The shaft of a 20.3 mm stepper motor stands 6 mm out of the mounting face, 4 mm thick for the customer's coupling, and takes 10 N radially at its tip and 0.018 N m. Measured back from the face, two bearings, each 4 mm in bore and width with a 5.6 mm inner ring, span 1.5 to 5.5 mm and 22.3 to 26.3 mm. Between them, from 7.5 to 20.3 mm, sit two toothed iron halves with an axial magnet between them; their honed bores are 4.185 mm and they are pressed on from the rear. A plastic spacer, 4.3 mm in bore, follows them from 20.3 to 22.3 mm and stops the rear bearing. The rotor's air gap is 0.06 mm, and it is ground after assembly. Produce 20,000 a year at speeds up to 1000 rpm.

The magnet lies between two iron halves, and a magnetic shaft would short it. Stainless 303 is practically non-magnetic, machines freely and needs no coating. The shaft is turned from bar and ground.

A 5.2 mm collar, 2 mm long, fills the space between front bearing and rotor. It stops the first iron half and stays inside the bearing's 5.6 mm inner ring. Behind it the rotor's seat is 4.2 mm, 0.015 mm tight. The rear journal is 4 mm, so the halves pass it freely and only start to press at the seat's 0.3 mm lead-in.

At the front bearing's middle the stress is 10 x 9.5 / 6.28 = 15 MPa, and the rotor bends about 0.001 mm off centre, which the air gap hardly notices. Centre holes 1.2 mm across in both ends carry the shaft while the finished rotor is ground.

The part in build123d (millimetres):

```python
"""Shaft 8. z = 0 is the mounting face and z runs out toward the coupling, so depths behind the face are negative."""

from dataclasses import dataclass
from functools import cache
from math import cos, pi, radians, sin, tan
from build123d import *

def pinwheel(x, y):
    """A point and its three copies at quarter turns."""
    return [(x, y), (-y, x), (-x, -y), (y, -x)]


def slope(height, angle):
    return height * tan(radians(angle))


LEAD_IN = 0.3
TOP = (Align.CENTER, Align.CENTER, Align.MAX)


@dataclass(frozen=True)
class WaveWasher:
    """A split wave spring; it is sprung into its bore and clings there."""
    name: str
    outside: float
    inside: float
    strip: float
    waves: int
    fitted: float
    free: float

    @property
    def newtons(self):
        """Its force as fitted."""
        width, mean = (self.outside - self.inside) / 2, (self.outside + self.inside) / 2
        return 200000 * width * self.strip**3 * self.waves**4 * (self.free - self.fitted) / 2.4 / mean**3


@dataclass(frozen=True)
class Bearing:
    """A deep-groove ball bearing to ISO 15. Its journal is k5 and its seat H7; both are drawn at the plain size"""
    name: str
    bore: float
    outside: float
    width: float
    inner_ring: float
    shoulder: float  # a shoulder outside this diameter touches the outer ring only
    washer: float = 0  # fitted height of the wave washer behind that ring
    wave: tuple = ()  # the washer's strip, waves and free height

    @property
    def spring(self):
        strip, waves, free = self.wave
        return WaveWasher(self.name, self.outside, self.shoulder + 0.1, strip, waves, self.washer, free)


B684 = Bearing("684", 4, 9, 4, 5.6, 7.4, 0.6, (0.12, 3, 1))


@dataclass(frozen=True)
class Winding:
    """The poles of a stator with their slot liners, insulators and coils. Radial sizes are taken along a pole's middle."""
    poles: int
    bore: float
    shoe: float  # radius of the pole shoe's back
    yoke: float  # radius of the yoke's inside
    neck: float  # width of a pole
    paper: float  # thickness of the slot liners
    lane: float  # left free for the winding needle, from the slot's mouth to its end
    wall: float  # of the insulator
    crown: float  # height of the end turns over the insulator's bridges
    rim: float  # height of the insulator over the stack
    peg: float  # diameter of the pegs that locate the board
    board: float  # thickness of that board
    plastic: str = "PA6"
    on_yoke: float = 0  # how far the insulator's outer wall stands out over the yoke
    flange_room: float = 0.65  # between the bore and the insulator's flanges, for a bell's spigot or the potting's mandrel
    relief: tuple = ()  # width and depth of a notch in each side of that wall, for the solder feet of a socket
    potted: bool = False  # otherwise the insulator lies close in a bell

    @property
    def half(self):
        """Half the angle from pole to pole."""
        return 180 / self.poles

    @property
    def gate_angle(self):
        """From the insulator's first pole to its gate, which a close bell leaves room for only at a corner."""
        return 0 if self.potted else self.half

    def room(self, radius):
        """Half the width that a pole has to itself at this radius."""
        return radius * tan(radians(self.half))

    def reach(self, radius):
        """Half the width that a coil may take at this radius, beside the needle's lane."""
        return self.room(radius) - self.lane / 2 / cos(radians(self.half))

    @property
    def outside(self):
        return self.yoke + self.on_yoke

    @property
    def inner(self):
        """Where a coil begins, behind the insulator's flange."""
        return max(self.shoe + self.paper, self.bore / 2 + self.flange_room + self.wall)

    @property
    def outer(self):
        """Where it ends, at the insulator's outer wall."""
        return self.outside - self.wall

    @property
    def top(self):
        """Height of a coil over the stack."""
        return self.wall + self.crown

    def turn(self, stack):
        """Length of a mean turn."""
        side = self.reach((self.inner + self.outer) / 2) - self.neck / 2 - self.paper
        return 2 * (stack + 2 * self.wall + self.neck + 2 * self.paper) + pi * (side + self.crown) / 2

    @property
    def peg_hole(self):
        return self.peg + PEG_PLAY

    @property
    def peg_radius(self):
        return self.outside / cos(radians(self.half)) - self.wall / 2 - self.peg - BOARD_INSET


PEG_PLAY = 0.2  # of a peg in the board
BOARD_INSET = 0.4  # of a terminal board's edge from the insulator's outside
ROTOR_SETBACK = 2  # from each end of the stack: the rotor clears the spigot with the wave washer pressed flat
RELIEF = 0.5  # in front of a bearing's inner ring
SEAT_STEP = 0.2  # by which the rotor's seat is thicker than the journals, so that the cups pass these freely


@dataclass(frozen=True)
class Frame:
    """A NEMA ICS 16 frame size: face, mounting holes and pilot are that standard's."""
    size: int
    face: float
    holes: float  # side of the square of mounting holes
    pilot: tuple  # diameter, height
    front: float  # length of the front bell
    rear: float  # length of the rear bell
    floor: float  # thickness of a bell's end wall
    seat: float  # depth of the front bearing under the face
    corner: tuple  # chamfer of the bells and of the stator; on large frames the radius of ear and body
    screw: float
    sunk: float  # depth of the screws' heads
    notch: float  # width of the lead outlet
    bearing: Bearing
    winding: Winding
    collar: float  # on the shaft, between the front bearing and the rotor
    index: tuple  # diameter of the pin that lines up the rotor's teeth, and its radius from the axis
    press: float = 0.015  # interference of the rotor's honed cups on their ground seat
    sheet: float = 0.5
    teeth: int = 6  # on a pole
    air_gap: float = 0.08
    ear: float = 0  # thickness of the mounting ears; frames with ears are screwed from the front
    ear_hole: float = 0
    flute: float = 0  # radius of the flute behind each ear
    screw_at: tuple = ()
    shoulder_core: float = 0  # width over which the cavity runs on into the shoulders beside the flutes

    @property
    def mounting(self):
        return pinwheel(self.holes / 2, self.holes / 2)

    @property
    def screws(self):
        """The through screws, seen from the front."""
        return pinwheel(*self.screw_at) if self.ear else self.mounting

    @property
    def spacer(self):
        return self.front + ROTOR_SETBACK - self.seat - self.bearing.width

    @property
    def rotor_seat(self):
        return self.bearing.bore + SEAT_STEP

    @property
    def rear_seat(self):
        return self.rear - self.front + self.seat - self.bearing.washer

    @property
    def tooth_depth(self):
        return round(max(self.sheet, self.winding.bore / 40), 2)


NEMA_8 = Frame(8, 20.3, 16, (15, 1.5), 5.5, 6, 1.4, 1.5, (1.5, 1.5), 2, 1.6, 9.6, B684, Winding(8, 11, 6.2, 8.7, 1.6, 0.13, 0.9, 0.6, 1.7, 3, 0.7, 0.8, flange_room=0.5, relief=(4.2, 0.6)), 5.2, (1, 3.5), sheet=0.35, teeth=5, air_gap=0.06)


@dataclass(frozen=True)
class Socket:
    """A side-entry wire-to-board socket; it takes the plug of its series."""
    name: str
    ways: int
    pitch: float
    width: float
    length: float
    height: float
    pin: float  # from the socket's back to its row of pins
    drill: float
    lip: float = 0  # of board before its mouth, for its solder pads
    feet: tuple = ()  # length and height of the solder feet that stand out behind it


JST_SH = Socket("JST SM04B-SRSS-TB socket, 4 ways, 1 A", 4, 1, 6, 4.25, 2.9, -0.3, 0, 0.8, (0.7, 0.35))


@dataclass(frozen=True)
class Hank:
    """Flying leads, coiled twice round and tied."""
    colours: tuple
    wire: float
    centre: tuple  # behind the face, above the shaft
    radius: float
    yaw: float  # of its plane from the shaft
    ties: tuple  # angles round the hank

    @property
    def bundle(self):
        """Radius at which the wires lie about the hank's middle line."""
        return self.wire / 2 / sin(pi / 2 / len(self.colours))


@dataclass(frozen=True)
class Stepper:
    name: str
    frame: Frame
    gap: float  # to the motor before it in the row
    stack: float
    shaft: tuple  # diameter, length from the face
    hole: float  # round the shaft
    magnets: tuple  # count, thickness, diameter: no wider than leaves the teeth under saturation
    pin: float  # length of the index pin
    screw_length: float
    outlet: tuple  # width and height of the grommet or plug housing
    torque: float  # holding, N m
    amps: float
    ohms: float
    wire: tuple  # diameter and turns of a coil
    socket: Socket = None
    hank: Hank = None
    white: bool = True  # the outlet is white, or else black
    recess: float = 0  # diameter of the shallow recess round the pilot
    flat: tuple = ()  # depth, length and angle of the flat on the shaft
    shares: str = ""  # the name of the front bell, rotor and coils, where two motors have the same

    @property
    def length(self):
        return self.frame.front + self.stack + self.frame.rear

    @property
    def ways(self):
        return self.socket.ways if self.socket else len(self.hank.colours)

    @property
    def tail(self):
        """The shaft's rear end, flush with the bearing."""
        return self.frame.rear_seat + self.frame.bearing.washer - self.length


M8 = Stepper("8", NEMA_8, 0, 16.8, (4, 6), 5.5, (1, 1.6, 10), 10, 24, (11.5, 4), 0.018, 0.6, 5.4, (0.18, 44), socket=JST_SH)


def outline(points, plane=Plane.XY):
    with BuildSketch(plane) as sketch:
        with BuildLine():
            Polyline(*points, close=True)
        make_face()
    return sketch.sketch


def section(points):
    """Half a section through the z axis, from (diameter, z) points, to be revolved."""
    return outline([(d / 2, z) for d, z in points], Plane.XZ)


def lead_in(d, z, way, inside=False, size=LEAD_IN):
    """The chamfered mouth of a diameter that begins at z and runs on toward way."""
    return [(d + (2 if inside else -2) * size, z), (d, z + way * size)]


def shaft_step(m):
    """Where a thinner output end meets the journals: just in front of the bearing."""
    return 1 - m.frame.seat


def centre_hole(d):
    """Mouth diameter of the 60 degree centre hole in a shaft's end."""
    return round(0.3 * d, 1)


def shaft_front(m):
    """(diameter, z) from the output end to the collar."""
    f, (d, tip) = m.frame, m.shaft
    journal, collar = f.bearing.bore, -f.seat - f.bearing.width
    step = [(d, shaft_step(m)), *lead_in(journal, shaft_step(m), -1)] if d < journal else []
    return [*lead_in(d, tip, -1), *step, (journal, collar), (f.collar, collar)]


def seat_start(m):
    """Where the rotor's seat begins, just in front of the rear bearing's journal."""
    return m.tail + m.frame.bearing.width + RELIEF


def shaft_rear(m):
    """(diameter, z) from the rear end to the collar, on which the first cup stops."""
    f = m.frame
    journal, collar = f.bearing.bore, -f.front - ROTOR_SETBACK
    return [*lead_in(journal, m.tail, 1), (journal, seat_start(m)), (f.rotor_seat, seat_start(m) + LEAD_IN), (f.rotor_seat, collar), (f.collar, collar)]


@cache
def make_shaft(m):
    d, tip = m.shaft
    mouth = centre_hole(d)
    deep = slope(mouth / 2, 60)
    with BuildPart() as part:
        revolve(section([(0, tip - deep), (mouth, tip), *shaft_front(m), *shaft_rear(m)[::-1], (mouth, m.tail), (0, m.tail + deep)]), Axis.Z)
        if m.flat:
            depth, length, angle = m.flat
            with Locations(Rot(0, 0, angle) * Pos(0, d / 2, tip)):
                Box(d, 2 * depth, length, align=TOP, mode=Mode.SUBTRACT)
    return part.part


result = make_shaft(M8)
```
